A flat-rimmed rubber oil seal lies in a round pit in a fuel pump's housing, and a coil spring above has to keep it there. This part goes between them, and also guides the pump's rod. Heights are from the seal's upper face.
- The seal's face is flat from 18 to 32 mm across.
- The pit is 32.6 mm across at that height.
- The spring is 27 mm outside with 1.7 mm wire. It must stay centred, and it bears at 1.8 mm.
- The rod is 5 mm, plated, and slides 5.7 mm at up to 3,000 strokes a minute. A 10 mm flange on it comes down to 12.9 mm.
- Spring force up to 50 N. The rod's 90 N pull may act 1 mm off its axis.
- Air at up to 110 °C, with traces of oil and petrol.
- 20,000 pieces a year.

One injection moulding in heat-stabilised nylon spreads the spring's load, centres the spring and guides the rod; nylon runs on a plated rod with little lubrication.

The disc is 32.2 mm across, which leaves 0.2 mm all round in the pit, and 1.8 mm thick. Its flat underside presses the whole rim of the seal and serves as the mould's parting face. A rib 23 mm across at its base stands inside the spring's 23.6 mm bore.

The hub is 7 mm long, with a 5.2 mm bore. The off-centre pull tilts the rod with 90 N x 1 mm; over 7 mm that is a pair of forces of about 13 N, which the nylon carries easily. The hub's top stays 5.9 mm below the rod's flange at the end of travel.

Hub wall and disc are both near 1.8 mm, so they cool alike, and hub and rib taper upward to leave the mould.

The model, in CadQuery:

```python
"""Seal retainer."""

import cadquery as cq

ROD_D = 5
RETAINER_R, RETAINER_T, GUIDE_R, GUIDE_L = 16.1, 1.8, ROD_D / 2 + 0.1, 7  # its hub guides the rod, its rib centres the spring
RETAINER = [(GUIDE_R + 0.05, 0), (RETAINER_R, 0), (RETAINER_R - 0.05, RETAINER_T, 0.3), (11.5, RETAINER_T, 0.3), (11.3, 3.3, 0.4), (10.3, 3.3, 0.4),
            (10.1, RETAINER_T, 0.5), (4.6, RETAINER_T, 0.8), (4.3, GUIDE_L, 0.5), (GUIDE_R, GUIDE_L, 0.5)]


def outline(corners):
    """A polygon, rounded where a corner has a radius."""
    points = [c[:2] for c in corners]
    shape = cq.Sketch().polygon(points + points[:1])
    for x, y, radius in (c for c in corners if len(c) == 3):
        shape = shape.reset().vertices(cq.selectors.NearestToPointSelector((x, y, 0))).fillet(radius)
    return shape.reset()


result = cq.Workplane("XZ").placeSketch(outline(RETAINER)).revolve(360, (0, 0, 0), (0, 1, 0))
```
